- Holds two horizontal plates of a mobile robot's base apart, and helps to carry a lift that stands on the upper one.
- The lower plate's top is 69 mm above the floor, and the upper plate's underside 160 mm.
- Both plates are 3 mm thick, with a 6.6 mm hole at each place, one over the other.
- Worst load: 785 N downward, if the lift's whole load leans on one corner. It also sees light side loads from driving.
- The upper plate has to come off for service, again and again.
- Dry indoor air.
- 6,000 a year, all alike.

The plates fix the length at 160 − 69 = 91 mm. What remains is the section and how it is held.

A plain round bar of 6061 suits a lathe: face it, chamfer it by 0.5 and tap both ends. At 14 mm diameter, 4 mm of metal surrounds an M6 thread, and the end bears on the plate well outside the 6.6 mm hole. The weakest section, through the thread, has π/4 × (14² − 6²) = 126 mm², so 785 N gives 6 MPa.

The threads are 15 deep. An M6 x 16 screw through a 3 mm plate reaches 13 in, over two diameters, which suits aluminium that is undone often. Both ends are the same, so the pillar cannot go in upside down.

CAD program (build123d, mm):

```python
"""Pillar. z = 0 is its lower end, which stands on the lower plate, 69 above the floor."""

import math
from build123d import *

PLATE = 3
CHASSIS_Z, DECK_Z = 66, 160
CHASSIS_TOP = CHASSIS_Z + PLATE
PILLAR_D = 14
CUT = Mode.SUBTRACT
VIEWS = {"z": (Plane.XY, Vector(0, 0, 1)), "y": (Plane.XZ, Vector(0, 1, 0)), "x": (Plane.YZ, Vector(1, 0, 0))}
CENTRE = [(0, 0)]


def outline(*corners):
    """A face through corners (u, v) or (u, v, radius)."""
    points, stops = [Vector(c[0], c[1]) for c in corners], []
    for k, (corner, p) in enumerate(zip(corners, points)):
        if len(corner) < 3 or not corner[2]:
            stops.append([p])
            continue
        a, b = (points[k - 1] - p).normalized(), (points[(k + 1) % len(points)] - p).normalized()
        half, r = math.acos(a.dot(b)) / 2, corner[2]
        stops.append([p + a * (r / math.tan(half)), p + (a + b).normalized() * (r / math.sin(half) - r), p + b * (r / math.tan(half))])
    edges = []
    for here, after in zip(stops, stops[1:] + stops[:1]):
        if len(here) == 3:
            edges.append(Edge.make_three_point_arc(*here))
        if (after[0] - here[-1]).length > 1e-6:
            edges.append(Edge.make_line(here[-1], after[0]))
    face = Face(Wire(edges))
    return face if face.normal_at().Z > 0 else -face


def circles(d, spots=CENTRE):
    return [Face(Wire.make_circle(d / 2, Plane((u, v, 0)))) for u, v in spots]


def seen(face, level, along):
    """A sketch laid square to that axis: (x, y) along z, (x, z) along y, (y, z) along x."""
    plane, way = VIEWS[along]
    return Pos(way * level) * (plane * face)


def pad(sketch, start, end, along="z", mode=Mode.ADD):
    """Extrudes one face or several between two levels."""
    faces = sketch if isinstance(sketch, list) else sketch.faces()
    extrude([seen(face, start, along) for face in faces], end - start, dir=VIEWS[along][1], mode=mode)


def holes(d, spots=CENTRE, start=-900, end=900, along="z"):
    pad(circles(d, spots), start, end, along, CUT)


def turned(*corners, mode=Mode.ADD):
    """Revolves a section (radius, z) about z."""
    revolve(Plane.XZ * outline(*corners), Axis.Z, mode=mode)


def tapped_post(section, thread, depth):
    """A turned post with a tapped hole in each end."""
    top = section[-1][1]
    turned((0, 0), *section, (0, top))
    holes(thread, start=0, end=depth)
    holes(thread, start=top - depth, end=top)


def plain_section(d, length):
    return [(d / 2 - 0.5, 0), (d / 2, 0.5), (d / 2, length - 0.5), (d / 2 - 0.5, length)]


PILLAR = (plain_section(PILLAR_D, DECK_Z - CHASSIS_TOP), 6, 15)

with BuildPart() as pillar:
    tapped_post(*PILLAR)

result = pillar.part
```
